Under a drone, a camera mount floats between soft silicone bushes on 6 mm posts, and each post needs an end stop that supports the lower bush and catches the mount if the silicone tears. The bush is 14 mm across and bears on the stop's upper face, the mount's hole is 9 mm, and an M3 button screw comes up from below into the post's end. Preload and a 3 g pull-up together put at most 25 N on each stop, and 160 are needed a year.

The soft bush needs support over its whole face, so the stop is a plain disc of 14 mm diameter. That is also 5 mm wider than the mount's hole, so the mount can't pass it. The bore is 3.2 mm, which clears the M3 screw.

Thickness is the free choice. If all 25 N bore on the rim, 4 mm outside the post, the moment would be 100 N mm round the post's 18.8 mm edge. At 1.5 mm thick that is 100 / (18.8 x 1.5² / 6) = 14 MPa, which 6061-T6 takes easily.

I drill it and part it off from bar, because a plain ring needs no second operation.

The part in build123d (millimetres):

```python
"""Damper washer."""

from functools import cache
from build123d import *

CLEAR_M3 = 3.2
CUSHION_D = 14
CUSHION_WASHER = 1.5
ON_FLOOR = (Align.CENTER, Align.CENTER, Align.MIN)


@cache
def make_sleeve(outside, bore, length):
    """A plain ring: a bearing's race, a washer or a spacer."""
    with BuildPart() as sleeve:
        Cylinder(outside / 2, length, align=ON_FLOOR)
        Hole(bore / 2)
    return sleeve.part


@cache
def make_damper_washer():
    return make_sleeve(CUSHION_D, CLEAR_M3, CUSHION_WASHER)


result = make_damper_washer()
```
